The yoke carries a drone's camera, about 70 g, between two small motor housings, and is itself turned by a roll motor behind. Datum: where the tilt and roll axes cross; x sideways, z forward, y up.

The camera's housings are 18 mm across and end at x = ±27.3. Each has three M1.6 threads on a 13 mm circle, and on the same circle, straight ahead of the axis, a 1.8 mm hole for a motor's lead; one needs an 8 mm angle sensor on its axis, and the camera's lead passes through the axis of the other. The tilting camera sweeps a radius of 25 mm, with leads passing behind it. The roll motor's face is at z = −31: three screws on a 10 mm circle and a hollow 4 mm shaft end, 1.7 mm long, through which the leads come. Behind it, from z = −39.3 to −41.3, a fixed upright 13.6 mm wide rises from the roll axis.

Stop roll just past 45° each way. Stop tilt past 100° up and 135° down, against a ridge on the camera's +x side, 9.4 to 11.6 mm from its axis. The ridge reaches out to x = 21.3, and runs from 70° above the lenses' line to 35° below it.

The whole pans 27° each way about an axis at z = −30. From z = −35 back there is a chin 14 mm below the datum, and side fairings that come down to 14 mm above it at z = −37. 50,000 a year.

The picture depends on both tilt bearings staying in line, so the yoke is one stiff A380 die casting. The two inner seats are milled parallel in one setting at x = ±27.3. Drilling, tapping and paint follow. The seats, the roll motor's face, the shaft's hole, the angle sensor's bore and the threads are masked from the paint: a coat of 0.02 mm would already close the 0.03 mm play round the shaft.

The back is 2 mm thick, from z = −31 to −29, which leaves about 4 mm behind the camera's sweep for the leads. From there the arms slant forward: at 20.5 mm from centre they are already 5 mm further ahead, and near the seats 15 mm. Straight corners would swing into chin and fairings when pan and roll combine. For the same reason the arms are only 8 to 9 mm high until they widen into 18.3 mm discs.

Two tapered pegs stand 11.6 mm from the roll axis and reach 9.5 mm back, where they meet the upright's sides just past 45°. A rib inside one arm ends 10 mm behind the tilt axis and meets the camera's ridge. Each disc has countersunk holes, an 8 mm bore and a 1.8 mm way for the lead.

CAD program (build123d, mm):

```python
"""Yoke, built about the brief's datum. TILT_Y, TILT_Z, YOKE_Y and the planes ROLL, TILT and CAMERA are in the drone's own coordinates, with its nose toward -y and z up."""

import math
from build123d import *

TILT_Y = -127
TILT_Z = 51
DRAFT = 0.6
CAMERA_HALF = 19
GIMBAL_D = 18
GIMBAL_HIGH = 8.3
BASE_PCD = 13
CUP_PCD = 10
LINK = 2
YOKE_Y = -96
STOP_R = 11.6
SIDES = (1, -1)


def tan(degrees):
    return math.tan(math.radians(degrees))


def polar(radius, degrees):
    return radius * math.cos(math.radians(degrees)), radius * math.sin(math.radians(degrees))


def both(half):
    """A symmetric outline from the corners of its left half."""
    return [*half, *((-x, *rest) for x, *rest in reversed(half) if x)]


def box(x0, x1, y0, y1, r=0):
    return [(x0, y0, r), (x1, y0, r), (x1, y1, r), (x0, y1, r)]


def outline(corners, plane=Plane.XY, inset=0.0):
    """A closed line through corners (x, y, radius), set in by inset."""
    points = [Vector(c[0], c[1]) for c in corners]
    hand = math.copysign(1, sum(a.cross(b).Z for a, b in zip(points, points[1:] + points[:1])))
    marks = []
    for k, (p, corner) in enumerate(zip(points, corners)):
        a, b = (p - points[k - 1]).normalized(), (points[(k + 1) % len(points)] - p).normalized()
        bend, left = math.atan2(a.cross(b).Z, a.dot(b)), Vector(-a.Y - b.Y, a.X + b.X).normalized()
        p, way = p + left * (hand * inset / math.cos(bend / 2)), math.copysign(1, bend)
        if len(corner) > 2 and corner[2]:
            r = max(corner[2] - inset * hand * way, 0.25)
            reach = r * math.tan(abs(bend) / 2)
            marks.append((p - a * reach, p + left * (way * r * (1 / math.cos(bend / 2) - 1)), p + b * reach))
        else:
            marks.append((p,))
    marks, edges = [[plane.from_local_coords(p) for p in m] for m in marks], []
    for here, there in zip(marks, marks[1:] + marks[:1]):
        edges += [Edge.make_three_point_arc(*here)] if len(here) > 1 else []
        edges.append(Edge.make_line(here[-1], there[0]))
    return Wire(edges)


def ruled(*sections):
    return Solid.make_loft(list(sections), ruled=True)


def prism(corners, z0, z1, draft=DRAFT, plane=Plane.XY, inset=0.0):
    """An outline carried from z0 to z1 along the plane's normal, narrowing by the draft."""
    return ruled(outline(corners, plane.offset(z0), inset), outline(corners, plane.offset(z1), inset + abs(z1 - z0) * tan(draft)))


def post(d, z0, z1, draft=0.0, x=0, y=0, plane=Plane.XY):
    """A round boss or hole, d across at z0, narrowing toward z1 by the draft."""
    start = Plane(plane.from_local_coords((x, y, z0)), x_dir=plane.x_dir, z_dir=plane.z_dir * (z1 - z0))
    high = abs(z1 - z0)
    return Solid.make_cone(d / 2, d / 2 - high * tan(draft), high, start) if draft else Solid.make_cylinder(d / 2, high, start)


def spun(corners, plane=Plane.XY, start=0, angle=360):
    """A section (radius, height) turned about the plane's normal."""
    section = Face(outline(corners, Plane.XZ.rotated((0, 0, start))))
    return plane.location * Solid.revolve(section, angle, Axis.Z)


def flip(thing, s):
    """A point, direction or plane of the left side, for side s."""
    if isinstance(thing, Plane):
        return Plane(flip(thing.origin, s), x_dir=flip(thing.x_dir, s), z_dir=flip(thing.z_dir, s))
    return Vector(s * thing.X, thing.Y, thing.Z)


def twin(solid):
    return [solid, solid.mirror(Plane.YZ)]


def seen_from(base, plane):
    """A plane in the coordinates of another."""
    return Plane(base.location.inverse() * plane.location)


def cut(*solids):
    add(list(solids), mode=Mode.SUBTRACT)


ROLL = Plane((0, YOKE_Y + GIMBAL_HIGH, TILT_Z), x_dir=(0, 0, -1), z_dir=(0, -1, 0))
TILT = Plane((CAMERA_HALF + GIMBAL_HIGH, TILT_Y, TILT_Z), x_dir=(0, 1, 0), z_dir=(-1, 0, 0))
CAMERA = Plane((0, TILT_Y, TILT_Z), x_dir=(1, 0, 0), z_dir=(0, -1, 0))
LINK_BORE = 8
GIMBAL_SHAFT = 4
BASE_SCREWS, CUP_SCREWS = [polar(BASE_PCD / 2, a) for a in (0, 120, 240)], [polar(CUP_PCD / 2, a) for a in (60, 180, 300)]
PILOT_HOLE = GIMBAL_SHAFT + 0.03


def countersunk(plane, x, y, depth=LINK + 1):
    """The hole of an M1.6 countersunk screw whose head lies in the plane, z out of the work."""
    return spun([(0, 1), (1.8, 1), (1.8, 0), (0.9, -0.9), (0.9, -depth), (0, -depth)], Plane(plane.from_local_coords((x, y, 0)), z_dir=plane.z_dir))


LEAD_HOLE = (-BASE_PCD / 2, 0)
LEAD_D = 1.8


def tapped(motor):
    """The three M1.6 holes and the shaft's pilot hole in the link that a motor's cup turns."""
    return [post(1.6, GIMBAL_HIGH - 1, GIMBAL_HIGH + 3, 0, *p, motor) for p in CUP_SCREWS] + [post(PILOT_HOLE, GIMBAL_HIGH - 1, GIMBAL_HIGH + 3, plane=motor)]


def base_holes(motor, thick):
    """The screw holes, the sensor's bore and the lead's way in the link that carries a motor's base."""
    back = Plane(motor.offset(-thick).origin, x_dir=motor.x_dir, z_dir=-motor.z_dir)
    return [countersunk(back, *p) for p in BASE_SCREWS] + [post(LINK_BORE, 0.5, -thick - 1, plane=motor), post(LEAD_D, 0.5, -thick - 1, 0, *LEAD_HOLE, motor)]


def stop_peg(foot, z0, z1, plane):
    """A hard stop that tapers from a foot, long in the plane's x, to a round tip."""
    return ruled(outline(box(-foot / 2, foot / 2, -1.3, 1.3, 1.2), plane.offset(z0)), outline(box(-1.1, 1.1, -1.04, 1.04, 0.95), plane.offset(z1)))


YOKE_BACK, YOKE_SEAT, YOKE_STEP = TILT_Y - YOKE_Y, CAMERA_HALF + GIMBAL_HIGH, -10
YOKE_SHOULDER, YOKE_ELBOW = (20.5, 5), 15  # its arms slant forward from its back by so much, to clear the chin and the cheeks


def fork(stock):
    """The inner side of the yoke's left arm, as cast or as milled."""
    x, tip = YOKE_SEAT, GIMBAL_D / 2 + 1
    seat = [(x - 0.25, tip), (x - 0.7, YOKE_STEP)] if stock else [(x, tip), (x, YOKE_STEP), (x - 0.7, YOKE_STEP)]
    return [*seat, (x - 0.9, YOKE_BACK + YOKE_ELBOW + 0.8, 2), (YOKE_SHOULDER[0] - 1.4, YOKE_BACK + YOKE_SHOULDER[1] + 1.7, 4), (12.8, YOKE_BACK + LINK, 4)]


def yoke_side():
    """The yoke's arms seen from the side: each widens into a disc for its motor."""
    r = GIMBAL_D / 2 + 0.15
    side = [(-4, YOKE_BACK), (4, YOKE_BACK), (4.6, -15), (r, 0), (-r, 0), (-4.6, -15)]
    return prism(side, -35, 35, 0, Plane.YZ) + post(2 * r, -35, 35, plane=Plane((0, 0, 0), x_dir=(0, 0, 1), z_dir=(1, 0, 0)))


def yoke_blank(stock=False):
    """The yoke without its holes, in the camera's frame: z toward the lenses, y up."""
    r, back, x = GIMBAL_D / 2, YOKE_BACK, YOKE_SEAT
    plan = both([(13.4, back, 4), (YOKE_SHOULDER[0], back + YOKE_SHOULDER[1], 6), (x + 1.6, back + YOKE_ELBOW, 4), (x + LINK + 0.1, 0), (x + LINK - 0.15, r + 1), *fork(stock)])
    with BuildPart() as yoke:
        add([prism(plan, -12, 12, 0, Plane.XZ) & yoke_side(), post(GIMBAL_D, back, back + LINK)])
        add(twin(stop_peg(6.6, back + 0.5, back - GIMBAL_HIGH - 1.2, Plane((STOP_R, 0, 0), x_dir=(0, 1, 0)))))
        add(prism(box(CAMERA_HALF + 1, x, -1.1, 1.1), back + 1.5, YOKE_STEP, 1.2) & prism([(0, 0), (YOKE_SHOULDER[0] - 1, back + YOKE_SHOULDER[1] + 0.6), (x + 0.5, back + YOKE_ELBOW + 0.4), (x + 0.5, 0)], -3, 3, 0, Plane.XZ))  # hard stop of the tilt
    return yoke.part


with BuildPart() as yoke:
    add(yoke_blank())
    cut(*tapped(seen_from(CAMERA, ROLL)), *(h for s in SIDES for h in base_holes(seen_from(CAMERA, flip(TILT, s)), LINK - 0.2)))

result = yoke.part
```
